- Carries a robot's upright axis along a covered ball-screw arm.
- Datum: the arm profile's back face, on its centre line; y outward, z from the carriage's motor end.
- Guide blocks: four, 20 wide, tops at y 16, centred at x ±23.5 and z 22 and 74; M3 holes 15 x 16 apart, 3 deep.
- Ball nut at y 28: body 24 x 38, flange on the motor end, M4 screws on a 32 circle.
- Profile and cover leave a slot each side, y 21 to 31. Inside, the cover leaves room to y 45 between x ±27; its top is at y 48.
- The load's plate bolts on at y 50, x ±40, only within z 65 to 96, and must locate repeatably.
- Buffers strike at (±28.5, 24.5), both ends. A sensor flag mounts on one side at y 32.
- Loads: 537 N thrust, 9 N m tipping forward, 66 N of weight along x at z 124.
- Yearly need: 200.

Everything reaches the load through two 10 mm slots, so the section is a hump round the nut with arms that pass out and turn up into wings. The arms are 8 mm thick and clear the slot by 1 mm on each side. The wings rise to y 50, 2 mm above the cover, and exist only over the last 31 mm, where the plate sits. Four M4 screws and two 4 mm dowels hold it there.

Tipping of 9 N m across rails 47 mm apart puts about 96 N on each block, and the weight beyond the end up to 65 N sideways, which 6061 carries easily. I mill it from a block: guides' side, wings' side, the nut's seat on end, then the flag's two M3 holes from the side.

The part drops to y 12 between the guide blocks, which leaves 4 mm of wall below the nut and 4 above. The thinnest spot is 1 mm, between the nut's bore and the inner screws' counterbores. The body is 96 mm long.

The model, in CadQuery:

```python
"""Y carriage."""

import math
import cadquery as cq

PITCH = {3: 0.5, 4: 0.7}
TAP_DRILL = {3: 2.5, 4: 3.3}
CLEARANCE = 3.4
COUNTERBORE = 6
DRILL_POINT = 118
LEAD_IN = 0.5
REAM_STOCK, REAM_RUN_OUT, DOWEL_FIT = 0.2, 0.6, 0.02


def point_of(d):
    return d / 2 / math.tan(math.radians(DRILL_POINT / 2))


def turned(profile):
    """A solid of revolution about z, from (radius, z) corners."""
    return cq.Workplane("XZ").polyline(profile).close().revolve(360, (0, 0), (0, 1))


def tapped(size, engaged):
    """Blind threads for a screw that enters by `engaged`."""
    thread = math.ceil((engaged + 1.5 * PITCH[size]) * 10) / 10
    depth = round(thread + 1.5 * PITCH[size] + 0.1, 1)
    r = TAP_DRILL[size] / 2
    return turned([(0, 0), (size / 2, 0), (size / 2, -thread), (r, -thread), (r, -depth), (0, -depth - point_of(2 * r))])


def reamed(d, depth):
    """Blind holes for ISO 2338 m6 dowels: a press fit."""
    r = (d - DOWEL_FIT) / 2
    drill_r, end = r - REAM_STOCK / 2, depth + REAM_RUN_OUT
    return turned([(0, 0), (r, 0), (r, -depth), (drill_r, -depth), (drill_r, -end), (0, -end - point_of(2 * drill_r))])


def at_each(places, form):
    return places.eachpoint(lambda loc: form.val().moved(loc), True)


DOWEL_D = 4
WING_H, HUMP_H, WING_W = 50, 44, 8
FLAG_PITCH = 12
ARM_H = 30
BLOCK_TOP = 16
AXIS = 28  # height of the screw
SCREW_D, NUT_D, NUT_L = 12, 24, 38
NUT_CIRCLE, NUT_ANGLE = 32, 30
CARRIAGE_L = 96
BLOCK_GRIP = 9.5
WING_X = 40  # middle of the wing
WING_FROM = 65  # where the wings begin
WING_DOWEL = 81
FLAG_Y, FLAG_Z = 32, 81  # middle of its screws

outer, inner = WING_X + WING_W / 2, WING_X - WING_W / 2
corner = WING_W - 0.5

half = [(13, 12), (13, 16), (34.8, 16), (34.8, 22), (outer, 22), (outer, WING_H), (inner, WING_H), (inner, ARM_H), (25.5, ARM_H), (25.5, HUMP_H)]
carriage = cq.Workplane("XY").polyline(half + [(-x, y) for x, y in reversed(half)]).close().extrude(CARRIAGE_L)

carriage_plan = (
    cq.Workplane("XZ")
    .moveTo(inner, 0)
    .lineTo(inner, WING_FROM - corner)
    .tangentArcPoint((inner + corner, WING_FROM), relative=False)
    .lineTo(outer, WING_FROM)
    .lineTo(outer, CARRIAGE_L)
    .lineTo(-outer, CARRIAGE_L)
    .lineTo(-outer, WING_FROM)
    .lineTo(-inner - corner, WING_FROM)
    .tangentArcPoint((-inner, WING_FROM - corner), relative=False)
    .lineTo(-inner, 0)
    .close()
    .extrude(-WING_H)
)
carriage = carriage.intersect(carriage_plan)
for side in (1, -1):
    carriage = carriage.cut(
        cq.Workplane("XY", origin=(side * WING_X, (ARM_H + WING_H) / 2, 0))
        .box(WING_W, WING_H - ARM_H, WING_FROM, centered=(True, True, False))
    )

# way of the screw, and a bored seat for the nut with a flat shoulder and a lead-in
way_r, nut_r = SCREW_D / 2 + 1, NUT_D / 2
nut = turned([(0, 0), (nut_r + LEAD_IN, 0), (nut_r, LEAD_IN), (nut_r, NUT_L + 1), (way_r, NUT_L + 1), (way_r, CARRIAGE_L), (0, CARRIAGE_L)])
carriage = carriage.cut(nut.translate((0, AXIS, 0)))

# flange
angle = math.radians(NUT_ANGLE)
flange = cq.Workplane(cq.Plane((0, AXIS, 0), (1, 0, 0), (0, 0, -1))).rarray(NUT_CIRCLE * math.cos(angle), NUT_CIRCLE * math.sin(angle), 2, 2)
carriage = carriage.cut(at_each(flange, tapped(4, 6)))

# wings
wing_top = (0, WING_H, WING_DOWEL)
wings = cq.Workplane("ZX", origin=wing_top).rarray(20, 2 * WING_X, 2, 2)
carriage = carriage.cut(at_each(wings, tapped(4, 8.5)))
dowels = cq.Workplane("ZX", origin=wing_top).pushPoints([(0, WING_X), (0, -WING_X)])
carriage = carriage.cut(at_each(dowels, reamed(DOWEL_D, 8)))

# flag
flag = cq.Workplane("YZ", origin=(outer, FLAG_Y, FLAG_Z)).pushPoints([(0, -FLAG_PITCH / 2), (0, FLAG_PITCH / 2)])
carriage = carriage.cut(at_each(flag, tapped(3, 4.5)))

# inner and outer screws of the blocks
for top, x in ((HUMP_H, 16), (ARM_H, 31)):
    carriage = (
        carriage.copyWorkplane(cq.Workplane("ZX", origin=(0, top, 0)))
        .pushPoints([(z, side * x) for z in (14, 30, 66, 82) for side in (1, -1)])
        .cboreHole(CLEARANCE, COUNTERBORE, top - BLOCK_TOP - BLOCK_GRIP, depth=top - BLOCK_TOP)
    )

result = carriage
```
